This part cools the liquid in a laboratory bath: R134a boils inside it. Datum, in mm: x from the tank's centre line, y forward from its rear wall's inside, z up from its floor's inside.
- Cooling: 250 W, in stirred water or glycol 131 mm deep, -10 to 90 °C.
- The tank is stainless 304, 170 wide inside. Its floor has two 8.1 mm holes at x ±67, y 206, to be welded tight.
- Below the left hole, an accumulator's 8.2 mm socket opens at z -60. Below the right one, the feed's 6.1 mm plug enters from z -140.
- A comb on the rear wall offers five 8.4 mm notches at y 10, 16 apart, the lowest at z 36.
- Pump, heater and sensors hang within x ±44, y 20 to 144.
- Racks enter through an opening from y 204 to 356, x ±81. They need 140 x 130.
- Pressure: 10.3 bar.
- Build rate: 1,500 a year.

A leak inside the bath can't be mended, so the whole evaporator is one length of tube, and no tube is joined to another in the liquid. It is stainless 304 like the tank, to which it is welded, and CNC-bent.

The coil is rectangular and runs round the hanging pump, heater and sensors, with 6 mm to spare at the rear. Its rear runs sit in the comb's five notches. About 2.75 m lies in the liquid, which gives 3.14 x 0.008 x 2.75 = 0.069 m². At an estimated 500 W/m²K, 250 W then needs 7 K between liquid and refrigerant. That is to be tested.

The feed comes up the right leg into the lowest turn. Vapour rises with the flow and leaves at the top, down the left leg. The legs stand in the rear corners of the rack opening and leave 146 mm of its length clear.

The tube is 8 x 0.9 mm, and at 10.3 bar it sees 1.03 x 6.2 / 1.8 = 3.5 MPa. The bends have a radius of 20 mm, two and a half diameters.

CAD program (FreeCAD, mm):

```python
"""Evaporator.

The solid's origin is the lower end of the left leg, at x -67, y 206, z -68 from the brief's datum.
The constants below have another zero: take 66 from their y and 290 from their z to get the brief's.
"""

import FreeCAD as App
import Part
from FreeCAD import Vector

LAP = 6
COIL_X, COIL_Y, COIL_TOP, COIL_PITCH, COIL_TURNS, LEG_Y, LEG_Z = 67, (76, 224), 392, 16, 4, 272, 150
ACCUMULATOR_L = 115
ACCUMULATOR_Z = 115
LOOP = [(-COIL_X, COIL_Y[0]), (COIL_X, COIL_Y[0]), (COIL_X, COIL_Y[1]), (-COIL_X, COIL_Y[1])]
SPIRAL = [(*LOOP[i % 4], COIL_TOP - i * COIL_PITCH / 4) for i in range(4 * COIL_TURNS + 2)]
EVAPORATOR = ([(-COIL_X, LEG_Y, ACCUMULATOR_Z + ACCUMULATOR_L - LAP - 2), (-COIL_X, LEG_Y, COIL_TOP), *SPIRAL,
               (COIL_X, LEG_Y, SPIRAL[-1][2]), (COIL_X, LEG_Y, LEG_Z)], 8, 0.9, 20)  # fed at its lowest turn; the vapour leaves at the top


def bent(corners, d, thickness, r):
    """A bent tube with its origin at its first end."""
    points = [Vector(*p) - Vector(*corners[0]) for p in corners]
    edges = []
    at = points[0]
    for a, b, c in zip(points, points[1:], points[2:]):
        u, v = (b - a).normalize(), (c - b).normalize()
        setback = r * (u - v).Length / (u + v).Length
        start, end = b - u * setback, b + v * setback
        if (start - at).Length > 0.01:
            edges.append(Part.LineSegment(at, start).toShape())
        inward = (v - u).normalize()
        middle = b + inward * (2 * r / (u + v).Length - r)
        edges.append(Part.Arc(start, middle, end).toShape())
        at = end
    edges.append(Part.LineSegment(at, points[-1]).toShape())
    path = Part.Wire(edges)

    def rod(radius):
        profile = Part.Wire([Part.makeCircle(radius, points[0], points[1])])
        return path.makePipeShell([profile], True, False)

    return rod(d / 2).cut(rod(d / 2 - thickness))


result = bent(*EVAPORATOR)
Part.show(result)
```
